Under each corner of a portable shop press, a shoe joins a swivel castor to the base. Positions count from the castor's swivel axis.

- Below: a weld-on steel castor plate, 78 mm across the press and 110 mm front to back, centred on the axis.
- Above: a steel base angle, 76 x 76 x 8 mm, lies on the shoe. Its square heel is 44.5 mm inboard and its flat leg points outboard.
- On one side of the press a smaller angle stands on that leg, its outer face 49 mm outboard. The shoe must clear it.
- A cross tie begins 110 mm away along the base angle.
- Load: the castor's rated 400 kg, with its wheel trailing 44 mm.
- Rolled over workshop floors in dusty, unheated sheds.
- 800 a year.

The shoe needs a flat floor with room for welds on both faces. I cut it from 5 mm S235 by laser and bend up two lips, which needs no tool of its own at 800 a year.

- **Width:** 109 mm outside, 99 mm inside. The inboard lip stands 5 mm off the base angle's heel, so the heel clears the 5 mm inner bend and lies flat. The outboard lip passes the smaller angle by 0.5 mm.
- **Underside:** 89 mm is flat between the bends, which leaves 5.5 mm either side of the castor plate for a weld.
- **Length:** 150 mm leaves 20 mm beyond each end of the plate, and 35 mm to the cross tie.
- **Lips:** 40 mm high, they stiffen the thin floor lengthwise. Their corners are rounded to 14 mm, and each dips to 31 mm in the middle.

The model, in FreeCAD:

```python
"""Castor shoe."""

import FreeCAD as App
import Part
from FreeCAD import Vector

SHOE_W, SHOE_L, SHOE_H, SHOE_T, SHOE_DIP = 109, 150, 40, 5, 9
SHOE_LIP = [(SHOE_L / 2, 0), (28, 0), (14, -SHOE_DIP), (-14, -SHOE_DIP), (-28, 0), (-SHOE_L / 2, 0)]
SHOE_R = 14


def round_bottom(shape, z, radius):
    """Round the two long edges at height z."""
    edges = [e for e in shape.Edges
             if e.BoundBox.YLength > SHOE_L - 1 and abs(e.CenterOfMass.z - z) < 0.01]
    return shape.makeFillet(radius, edges)


# Side profile with the lips, extruded across the width
profile = [(-SHOE_L / 2, 0), (SHOE_L / 2, 0)] + [(y, SHOE_H + z) for y, z in SHOE_LIP]
points = [Vector(-SHOE_W / 2, y, z) for y, z in profile]
lips = Part.Face(Part.makePolygon(points + points[:1]))
shoe = lips.extrude(Vector(SHOE_W, 0, 0))
lip_edges = [e for e in shoe.Edges if e.BoundBox.XLength > 1 and e.CenterOfMass.z > 1]
shoe = shoe.makeFillet(SHOE_R, lip_edges)
shoe = round_bottom(shoe, 0, 2 * SHOE_T)

# Channel, open at the top and at both ends
channel = Part.makeBox(SHOE_W - 2 * SHOE_T, SHOE_L, SHOE_H,
                       Vector(-SHOE_W / 2 + SHOE_T, -SHOE_L / 2, SHOE_T))
channel = round_bottom(channel, SHOE_T, SHOE_T)

result = shoe.cut(channel)
Part.show(result)
```
